Front frame of a controller, 200 a year. Datum: middle of its back face (x right, y up), mm.

- Bolts to a flat wall with 6-32 screws at (±146.2,0). The wall is open over 267×38 at (-0.5,-1). Front space: 350×60.
- Carries a bonded keypad, 248.5×41.1×1.5, centred (10.5,0), and over it a plate 314×41.6×1.2. Finger presses reach 5 N.
- Behind the keypad: display view 158.6×17.2 at (48.1,5.3); plug passage 16.5×17 at (-62,5.3).
- Press-in light pipes, Ø3, at y=-12.1: five from x=-103 and twelve from x=-32.7, pitch 13.85.
- Display board on M3 points at y=-12.1, x=-96.1, -40.1, 43.5, 85, 126.6; also (-40.1,10).
- M12 lock, 11 across flats, at (-98,6.9). Rocker body needing 14×31 at (-124.7,0). M4 earth at (-82,2).
- Wiped with water and alcohol; must not flake.

The keypad needs a recess with a firm floor, which thin folded sheet cannot give. The bezel is sawn from 6061 flat bar, milled and black anodised, at 315 x 50 x 6 mm.

A channel 42 mm high leaves a 3.5 mm web and a 4 mm rib above and below. The ribs stand 1.3 mm above the fitted plate and shield its long edges. In the web, a pocket of 249 x 41.6 mm, 1.5 mm deep, brings the keypad flush with the plate's seat. The remaining 2 mm stops a pressed key and holds the pressed-in standoffs.

Inside corners have radii of 2.2 mm or more, so an end mill can cut them. The lock's hole has two flats against turning. The long front edges are rounded by 1 mm for the cloth and the hand.

The model, in build123d:

```python
"""Bezel."""

from build123d import *

CLINCH_M3 = 4.2
CLEAR_M35 = 3.9
BEZEL_W, BEZEL_H, BEZEL_T, WEB_T, CHANNEL_H, EDGE_R = 315, 50, 6, 3.5, 42, 1
FASCIA_H = 41.6
FRONT_SCREWS = [(-146.2, 0), (146.2, 0)]
PAD_X = 10.5
PAD_R = 3.2
POCKET_W, POCKET_H = 249, FASCIA_H  # the fascia is bonded over the keypad's rim and to the bezel
BACKING_T, KEYPAD_T, RETAINER_T, SPACER_T, OVERLAY_T = 0.1, 0.8, 0.25, 0.25, 0.1  # layers, each film with its adhesive
POCKET = BACKING_T + KEYPAD_T + RETAINER_T + SPACER_T + OVERLAY_T
ROCKER = (-124.7, 0)
ROCKER_ROOM = (14, 31)
LOCK, LOCK_D, LOCK_FLATS = (-98, 6.9), 12.2, 11.2  # double-D hole for an M12 key switch
FIELD_X = -32.3
FIELD_Y = 5.3
FIELD_UNIT = 20.1
FILTER, FILTER_W, FILTER_H, FILTER_LEDGE = (FIELD_X + 4 * FIELD_UNIT, FIELD_Y), 161.6, 20.2, 1.5
CELL_PITCH = 13.85
CELL_Y = -12.1
STATUS_X = [-103 + i * CELL_PITCH for i in range(5)]
FUNCTION_X = [-28.1 + i * CELL_PITCH for i in range(12)]
EDIT_X = -62
LAMP_BORE_D = 3
LAMPS = [(x, CELL_Y) for x in STATUS_X] + [(x - 4.6, CELL_Y) for x in FUNCTION_X]
TAIL, TAIL_W, TAIL_H = (EDIT_X, FIELD_Y), 16.5, 17  # way for the keypad's plug
PANEL_POSTS = [(x, CELL_Y) for x in (-96.1, -40.1, 43.5, 85, 126.6)] + [(-40.1, 10)]
BEZEL_EARTH = (-82, 2)  # this stud bites through the anodising
UP = (Align.CENTER, Align.CENTER, Align.MIN)
CUT = Mode.SUBTRACT


def circles(places, d):
    with BuildSketch() as s:
        with Locations(*places):
            Circle(d / 2)
    return s.sketch


def windows(places, w, h, r):
    with BuildSketch() as s:
        with Locations(*places):
            RectangleRounded(w, h, r)
    return s.sketch


def double_d(at, d, flats):
    with BuildSketch() as s:
        with Locations(at):
            Circle(d / 2)
            Rectangle(flats, d, mode=Mode.INTERSECT)
        fillet(s.vertices(), 2.2)
    return s.sketch


def keypad_openings():
    with BuildSketch() as s:
        add(windows([TAIL], TAIL_W, TAIL_H, 2.2))
        add(windows([FILTER], FILTER_W - 2 * FILTER_LEDGE, FILTER_H - 2 * FILTER_LEDGE, 2.2))
    return s.sketch


def bezel_openings():
    with BuildSketch() as s:
        add(windows([ROCKER], *ROCKER_ROOM, 2.2))
        add(double_d(LOCK, LOCK_D, LOCK_FLATS))
        add(keypad_openings())
    return s.sketch


with BuildPart() as p:
    Box(BEZEL_W, BEZEL_H, BEZEL_T, align=UP)
    with Locations((0, 0, WEB_T)):
        Box(BEZEL_W, CHANNEL_H, BEZEL_T, align=UP, mode=CUT)
    fillet(p.edges().filter_by(Axis.X).group_by(Axis.Z)[-1], EDGE_R)
    with BuildSketch(Plane.XY.offset(WEB_T)):  # pocket for the keypad
        add(windows([(PAD_X, 0)], POCKET_W, POCKET_H, PAD_R))
    extrude(amount=-POCKET, mode=CUT)
    with BuildSketch():  # openings behind the fascia and the keypad
        add(bezel_openings())
        add(circles(LAMPS, LAMP_BORE_D))
        add(circles(PANEL_POSTS, CLINCH_M3))
        add(circles([BEZEL_EARTH], 4))
        add(circles(FRONT_SCREWS, CLEAR_M35))
    extrude(amount=WEB_T, mode=CUT)

result = p.part
```
